- Job: carries the linkage and the rocking air cylinder of a small toggle clamp, and fixes both to a fixture plate.
- Datum: front edge x = 0, mounting face z = 0, middle plane y = 0 (mm).
- Fixture: four M4 screws at x = 4 and 20, y = ±11.5.
- Linkage: two feet lie on the bracket under the same screws, over x = 0 to 24 and out to y = ±15.5. Their lower outer edges are bevelled 0.8 mm for the bracket's bends.
- Cylinder: rocks 13.6° about a cross axis at x = 62, z = 23.5. Two collars of 7.9 diameter are its journals; their flanges face each other 37.5 apart. The cap between them is 28.5 wide.
- Loads: up to 314 N from the cylinder, along its axis. The clamp's arm is also lifted by 490 N at x = −10.5, which the feet pass to the screws.
- Indoors, with dust and oil mist.
- 6,000 a year.

The bracket has to join a flat mounting face to two journals 62 mm back and 23.5 mm up. One folded channel does both, without welds. At 6,000 a year it is blanked on a die from 2.66 mm DC01 and folded twice, then painted black.

It is 37 mm wide outside, which leaves 0.25 mm beside each collar flange and 1.6 mm between each ear and the cap. The ears are reamed to 8 mm in line after folding and painting, since a fold can't hold two holes on one axis and paint in them would use up the collars' 0.1 mm of play. Each ear has a 7 mm radius, so 3 mm of metal surrounds the hole. Bearing pressure is low: 157 / (7.9 × 2.66) = 7.5 MPa per ear.

The floor ends at 38 mm, 14 mm behind the feet; from there only the side walls go on to the ears. The walls slope up from 7.5 mm at the front to the ears. Four 4.4 mm holes take the M4 screws. They are drilled from below after folding: their edges lie only 0.7 mm from the bends, which would pull holes pierced in the blank out of round.

The part in CadQuery (millimetres):

```python
"""Bracket."""

from math import acos, atan2, cos, degrees, dist, radians, sin, sqrt
import cadquery as cq

TRUNNION = (62, 23.5)
BRACKET_T, BRACKET_BEND_R = 2.66, 1.4  # 12 gauge
BRACKET_W = 37
FLOOR_L = 38
BRACKET_FRONT_H = 7.5
BRACKET_HEEL = (39.5, 4.8)
EAR_R = 7
EAR_HOLE = 8  # reamed for the pivot collar
MOUNT_X, MOUNT_PITCH, MOUNT_SPAN = 4, 16, 23
MOUNT_HOLE = 4.4  # for M4 screws, with their nuts under the fixture plate


def polar(start, length, angle):
    return start[0] + length * cos(radians(angle)), start[1] + length * sin(radians(angle))


def heading(a, b):
    return degrees(atan2(b[1] - a[1], b[0] - a[0]))


def knee(a, from_a, b, from_b, side):
    """The point at these distances from a and b, left (1) or right (-1) of the line from a to b."""
    span = dist(a, b)
    return polar(a, from_a, heading(a, b) + side * degrees(acos((from_a**2 + span**2 - from_b**2) / (2 * from_a * span))))


def tangent_point(point, centre, radius, side):
    return knee(point, sqrt(dist(point, centre) ** 2 - radius**2), centre, radius, side)


MOUNT_HOLES = [(MOUNT_X + i * MOUNT_PITCH, side * MOUNT_SPAN / 2) for side in (-1, 1) for i in (0, 1)]


def channel_block(width, bottom, radius):
    """A long block along x, with its two bottom edges rounded."""
    return (
        cq.Workplane("XY", origin=(0, 0, bottom))
        .box(4 * TRUNNION[0], width, 2 * TRUNNION[1], centered=(True, True, False))
        .edges("|X and <Z")
        .fillet(radius)
    )


def bracket_side():
    """The outline of a side wall, in (x, z)."""
    corner, bend_top = (0, BRACKET_FRONT_H), (FLOOR_L, BRACKET_T + BRACKET_BEND_R)
    upper, lower = tangent_point(corner, TRUNNION, EAR_R, 1), tangent_point(BRACKET_HEEL, TRUNNION, EAR_R, -1)
    return (
        cq.Workplane("XZ")
        .polyline([upper, corner, (0, 0), (FLOOR_L, 0), bend_top, BRACKET_HEEL, lower])
        .threePointArc(polar(TRUNNION, EAR_R, 0), upper)
        .close()
    )


channel = channel_block(BRACKET_W, 0, BRACKET_BEND_R + BRACKET_T).cut(
    channel_block(BRACKET_W - 2 * BRACKET_T, BRACKET_T, BRACKET_BEND_R)
)

bracket = (
    bracket_side()
    .extrude(BRACKET_W, both=True)
    .edges("|Y and <X")
    .edges(">Z")
    .fillet(BRACKET_T / 2)
    .intersect(channel)
    .cut(cq.Workplane("XY").pushPoints(MOUNT_HOLES).circle(MOUNT_HOLE / 2).extrude(BRACKET_T))
    .cut(cq.Workplane("XZ").center(*TRUNNION).circle(EAR_HOLE / 2).extrude(BRACKET_W, both=True))
)

result = bracket
```
